A transformer and a choke in a high-voltage supply share one coil former, 600 a year, and there is money for one mould. It slides over a ferrite core's middle leg of 27.5 × 55 mm, whose halves enter from both ends; beside the leg's 55 mm faces the core's windows are 22.8 mm wide and 94 mm long, and sintered cores scatter by 2%. It must carry windings up to 14 mm thick over as much of that length as possible, resist fire, and let two leads of the innermost winding, 14 mm apart, out lengthwise at one end, beside a 27.5 mm face where the core leaves the end open.

The former is a rectangular tube with a cheek at each end, moulded in flame-retardant glass-filled PBT. At 600 a year the mould is worth its money.

The bore is 28.7 × 56.2 mm at its middle. Its 1.2 mm of play covers 2% of 55 mm, which is 1.1 mm. The former is 91.5 mm long, 2.5 mm less than the window, and leaves 87.5 mm for winding. 2% of 94 mm is 1.9 mm, so the shortest window is 92.1 mm, and there the former still has 0.6 mm of play. With only 1.5 mm less than the window, it would hold the core's halves 0.4 mm apart there.

Walls and cheeks start at 2 mm. The bore widens by 0.6° toward both ends, so a core pulls out each way, and the tube's outside and the cheeks' inner faces are drafted for two side slides. At its ends the tube thins to about 1.5 mm, and 1 mm in the corners.

The cheeks reach 20.8 mm out from the leg, 2 mm short of the core's outer legs, and stand 18.2 mm above the tube, more than the windings need. One cheek has an open slot 20 mm wide, starting 0.5 mm outside the tube, so the inner leads leave without crossing the outer winding.

The part in CadQuery (millimetres):

```python
"""Ferrite bobbin."""

from math import radians, tan
import cadquery as cq

CORE_DEPTH = 55
FERRITE_LEG = 27.5
FERRITE_WINDOW = (22.8, 47)
BOBBIN_T = 2
DRAFT = 0.6
BOBBIN_PLAY, END_PLAY = 0.6, 2.5  # sintered cores scatter by 2%
PRIMARY_LEADS = 14
FORMER = BOBBIN_PLAY + BOBBIN_T
COIL_SIDE = CORE_DEPTH / 2 + FORMER
FERRITE_COIL_L = 2 * FERRITE_WINDOW[1] - END_PLAY - 2 * BOBBIN_T


def round_leg(leg, build):
    """The outline that lies this far outside a core's middle leg."""
    return cq.Sketch().rect(leg + 2 * build, CORE_DEPTH + 2 * build).vertices().fillet(build)


def bobbin(leg, window, length):
    """The bore widens toward both ends; tube and cheeks are drafted for two slides along x."""
    x, y, end, slope = leg / 2 + FORMER, CORE_DEPTH / 2 + FORMER, length / 2 + BOBBIN_T, tan(radians(DRAFT))
    rim = leg / 2 + window[0]
    cheek = (
        cq.Workplane("XZ")
        .polyline([(0, length / 2), (rim, length / 2 + rim * slope), (rim, end), (-rim, end), (-rim, length / 2 + rim * slope)])
        .close()
        .extrude(CORE_DEPTH, both=True)
        .intersect(cq.Workplane("XY").placeSketch(round_leg(leg, window[0] - 2)).extrude(end))
    )
    tube = (
        cq.Workplane("XY")
        .polyline([(0, -y), (x, x * slope - y), (x, y - x * slope), (0, y), (-x, y - x * slope), (-x, x * slope - y)])
        .close()
        .extrude(end)
        .edges("|Z")
        .edges("<X or >X")
        .fillet(FORMER)
    )
    bore = (
        cq.Workplane("XY")
        .rect(leg + 2 * BOBBIN_PLAY, CORE_DEPTH + 2 * BOBBIN_PLAY)
        .workplane(offset=end)
        .rect(leg + 2 * (BOBBIN_PLAY + end * slope), CORE_DEPTH + 2 * (BOBBIN_PLAY + end * slope))
        .loft()
    )
    return cheek.union(tube).cut(bore).mirror("XY", union=True)


def lead_slot():
    return (
        cq.Workplane("XY", origin=(0, COIL_SIDE + 0.5, FERRITE_COIL_L / 2))
        .box(PRIMARY_LEADS + 6, FERRITE_WINDOW[0], BOBBIN_T, centered=(True, False, False))
        .edges("|Z")
        .fillet(2)
    )


result = bobbin(FERRITE_LEG, FERRITE_WINDOW, FERRITE_COIL_L).cut(lead_slot())
```
